We need the main beam of a linear axis, 200 a year. It rests on two supports 900 mm apart, may sag 0.3 mm under 7,860 N, and must be clampable anywhere along its underside.

Datum: the section's centre at the drive end; x runs along, y across, z up.

- Two rails, 23 mm wide and 1,058 long, with M6 screws at 60 pitch. One lies on top, centred at y = 75 with its base at z = 48.5. The other is on the side, centred at z = 25 with its base at y = -98.5, and must be adjustable sideways.
- End plates at x = 0 and 1,060: M8 screws at y = ±75, z = ±25, and 6 mm pins at y = ±93, z = -43.
- A belt strand, 50 wide, runs back inside at z = -8 to -2.
- A tensioning fork, 73.6 wide, drops in from above. It rests at z = 18.5 and moves between x = 965 and 1,060. Its wheel, 51 wide and 92 across the belt, is centred at z = 38, x = 985 to 995.

Clamping anywhere means slots along the whole length, and 212 m a year justifies an extrusion die. I use 6063-T6, 200 × 100 mm, with twelve slots on a 50 mm grid. The rails use the same slots, so no rows of threads have to be tapped in the beam.

The section is hollow. I estimate its second moment at 774 cm⁴ with the rail seats milled, which gives 0.22 mm of sag in bending. Shear in the four upright walls, each 4 mm thick, adds about 0.04 mm, so I expect 0.26 mm, to be tested. The middle chamber is 73 × 29 mm and leaves the belt 11.5 mm on each side. Four core holes are extruded in, and their ends are tapped M8.

Both rail seats are milled 1.5 mm deep. The top one is 23.5 mm wide, with a flank to push the rail against. The side one is 24 mm, which leaves 0.5 mm each way for setting.

At the idler end a pocket 74 mm wide guides the fork, and a narrower well of 56 mm lets the wheel down into the belt chamber. A window at mid-length lets slot nuts into the lower side slot once the ends are closed; the underside slots then take nuts that turn in through the mouth.

The part in FreeCAD (millimetres):

```python
"""Beam. Along x from the drive end, about the middle of the section."""

import math

import FreeCAD as App
import Part
from FreeCAD import Vector

TAP_DRILL = {4: 3.3, 5: 4.2, 6: 5, 8: 6.8}
DOWEL_D = 6
DOWEL_SEAT = 8
DOWEL_FIT = 0.02
DOWEL_TIGHT = DOWEL_D - DOWEL_FIT
BEAM_L, BEAM_W, BEAM_H, BEAM_R = 1060, 200, 100, 2
GRID = 50
INNER_SLOT_Y, OUTER_SLOT_Y = GRID / 2, 1.5 * GRID
SLOT_MOUTH, SLOT_W = 10.6, 22.5
SLOT_LIP, SLOT_SIDE, SLOT_DEPTH = 5, 9.5, 14.5
SKIN, SIDE_SKIN, SLOT_WALL, WEB, CORE_BOSS, CHAMBER_R = 7, 4, 4, 4, 8.5, 2
RETURN_W, RETURN_H = 73, 29  # the chamber of the return strand
CORE_HOLES = [(y, z) for y in (-OUTER_SLOT_Y, OUTER_SLOT_Y) for z in (-GRID / 2, GRID / 2)]
BEAM_DOWELS = [(-93, -43), (93, -43)]
CORE_THREAD = 22
NUT_WINDOW_L, NUT_WINDOW_W, NUT_WINDOW_R = 30, 18, 4.5
POCKET_X, POCKET_W, POCKET_R, LEDGE_Z = 936, 74, 8.5, 68.5  # guides the tensioning fork; LEDGE_Z is counted from the beam's underside
WELL_X, WELL_W = 938, 56  # lets the idler into the return chamber
RAIL_W = 23
RAIL_SEAT_W, RAIL_SEAT = RAIL_W + 0.5, 1.5  # milled; the top rail is the master, pushed against the flank nearer the beam's middle
SIDE_SEAT_W = RAIL_W + 1  # clear on both sides, as the side rail is set from the master

X_AXIS = Vector(1, 0, 0)
ALONG = Vector(BEAM_L, 0, 0)


def both_sides(half):
    """An outline that is symmetric about the second axis."""
    return [*half, *[(-u, v) for u, v in reversed(half)]]


def rounded_face(points, radius):
    """A flat face with every corner rounded."""
    arcs = []
    for i, corner in enumerate(points):
        a = (points[i - 1] - corner).normalize()
        b = (points[(i + 1) % len(points)] - corner).normalize()
        half_angle = a.getAngle(b) / 2
        reach = radius / math.tan(half_angle)
        middle = (a + b).normalize() * (radius / math.sin(half_angle) - radius)
        arcs.append((corner + a * reach, corner + middle, corner + b * reach))
    edges = []
    for i, (start, middle, end) in enumerate(arcs):
        edges.append(Part.Arc(start, middle, end).toShape())
        following = arcs[(i + 1) % len(arcs)][0]
        if (following - end).Length > 1e-6:
            edges.append(Part.LineSegment(end, following).toShape())
    return Part.Face(Part.Wire(edges))


def rounded_rectangle(centre, u, v, radius):
    """A rounded rectangle that reaches u and v to each side of its centre."""
    return rounded_face([centre - u - v, centre + u - v, centre + u + v, centre - u + v], radius)


def slot_places():
    """The mouths of the twelve slots, with z pointing into the metal."""
    rows = (-OUTER_SLOT_Y, -INNER_SLOT_Y, INNER_SLOT_Y, OUTER_SLOT_Y)
    half = [App.Placement(Vector(0, y, -BEAM_H / 2), App.Rotation()) for y in rows]
    half += [App.Placement(Vector(0, BEAM_W / 2, z), App.Rotation(X_AXIS, 90)) for z in (-GRID / 2, GRID / 2)]
    turn = App.Placement(Vector(0, 0, 0), App.Rotation(X_AXIS, 180))
    return half + [turn * place for place in half]


def chamber_faces():
    """The five chambers, with every corner rounded for the die."""
    # the wall around a slot: half width, depth, and half width + depth along its 45 degree flanks
    wall_w = SLOT_W / 2 + SLOT_WALL
    wall_depth = SLOT_DEPTH + SLOT_WALL
    wall_flank = SLOT_W / 2 + SLOT_SIDE + SLOT_WALL * math.sqrt(2)
    roof = BEAM_H / 2 - SKIN
    ceiling = BEAM_H / 2 - wall_depth

    middle = rounded_rectangle(Vector(0, 0, 0), Vector(0, RETURN_W / 2, 0), Vector(0, 0, RETURN_H / 2), CHAMBER_R)

    # in the narrow tip beside the web the two roundings run straight into each other
    tip_y = RETURN_W / 2 - CHAMBER_R
    tip_z = BEAM_H / 2 - wall_flank + tip_y - INNER_SLOT_Y - CHAMBER_R * math.sqrt(2)
    rise = ceiling + CHAMBER_R - tip_z
    run = math.sqrt((2 * CHAMBER_R) ** 2 - rise ** 2)
    meet_y, meet_z = tip_y - run / 2, tip_z + rise / 2
    slope = run / rise
    upper = both_sides([
        (RETURN_W / 2, RETURN_H / 2 + WEB),
        (RETURN_W / 2, meet_z + (RETURN_W / 2 - meet_y) * slope),
        (meet_y + (ceiling - meet_z) / slope, ceiling),
        (INNER_SLOT_Y - wall_flank + wall_depth, ceiling),
        (INNER_SLOT_Y - wall_w, BEAM_H / 2 - wall_flank + wall_w),
        (INNER_SLOT_Y - wall_w, roof),
    ])
    upper = rounded_face([Vector(0, y, z) for y, z in upper], CHAMBER_R)

    boss_y = OUTER_SLOT_Y - CORE_BOSS
    boss_z = GRID / 2 - CORE_BOSS
    side = both_sides([
        (roof, RETURN_W / 2 + WEB),
        (roof, OUTER_SLOT_Y - wall_w),
        (BEAM_H / 2 - wall_flank + wall_w, OUTER_SLOT_Y - wall_w),
        (BEAM_H / 2 - wall_flank + CORE_BOSS, boss_y),
        (boss_z, boss_y),
        (boss_z, BEAM_W / 2 - wall_flank + CORE_BOSS),
        (GRID / 2 - wall_w, BEAM_W / 2 - wall_flank + wall_w),
        (GRID / 2 - wall_w, BEAM_W / 2 - SIDE_SKIN),
    ])
    side = rounded_face([Vector(0, y, z) for z, y in side], CHAMBER_R)

    opposite = [face.rotated(Vector(0, 0, 0), X_AXIS, 180) for face in (upper, side)]
    return [middle, upper, side] + opposite


slot = [Vector(0, u, v) for u, v in both_sides([
    (SLOT_MOUTH / 2, 0), (SLOT_MOUTH / 2, SLOT_LIP), (SLOT_W / 2, SLOT_LIP), (SLOT_W / 2, SLOT_SIDE),
    (SLOT_W / 2 - SLOT_DEPTH + SLOT_SIDE, SLOT_DEPTH)])]
slot = Part.Face(Part.makePolygon(slot + slot[:1])).extrude(ALONG)

beam = rounded_rectangle(Vector(0, 0, 0), Vector(0, BEAM_W / 2, 0), Vector(0, 0, BEAM_H / 2), BEAM_R).extrude(ALONG)
beam = beam.cut([slot.transformed(place.toMatrix()) for place in slot_places()])
beam = beam.cut([face.extrude(ALONG) for face in chamber_faces()])
beam = beam.cut([Part.makeCylinder(TAP_DRILL[8] / 2, BEAM_L, Vector(0, y, z), X_AXIS) for y, z in CORE_HOLES])

for start, width, floor in ((POCKET_X, POCKET_W, LEDGE_Z - BEAM_H / 2), (WELL_X, WELL_W, 0)):
    pocket = rounded_rectangle(Vector(BEAM_L, 0, floor), Vector(BEAM_L - start, 0, 0), Vector(0, width / 2, 0), POCKET_R)
    beam = beam.cut(pocket.extrude(Vector(0, 0, BEAM_H)))

# rail seats
top_seat = Part.makeBox(BEAM_L, RAIL_SEAT_W, 2 * RAIL_SEAT,
                        Vector(0, OUTER_SLOT_Y - RAIL_W / 2, BEAM_H / 2 - RAIL_SEAT))
side_seat = Part.makeBox(BEAM_L, 2 * RAIL_SEAT, SIDE_SEAT_W,
                         Vector(0, -BEAM_W / 2 - RAIL_SEAT, GRID / 2 - SIDE_SEAT_W / 2))
beam = beam.cut([top_seat, side_seat])

# slot nuts go in here once the end plates are on
window = rounded_rectangle(Vector(BEAM_L / 2, -BEAM_W / 2, -GRID / 2),
                           Vector(NUT_WINDOW_L / 2, 0, 0), Vector(0, 0, NUT_WINDOW_W / 2), NUT_WINDOW_R)
beam = beam.cut(window.extrude(Vector(0, SLOT_SIDE, 0)))

holes = []
for x, inward in ((0, Vector(1, 0, 0)), (BEAM_L, Vector(-1, 0, 0))):
    holes += [Part.makeCylinder(8 / 2, CORE_THREAD, Vector(x, y, z), inward) for y, z in CORE_HOLES]
    holes += [Part.makeCylinder(DOWEL_TIGHT / 2, DOWEL_SEAT, Vector(x, y, z), inward) for y, z in BEAM_DOWELS]
beam = beam.cut(holes)

result = beam.removeSplitter()
Part.show(result)
```
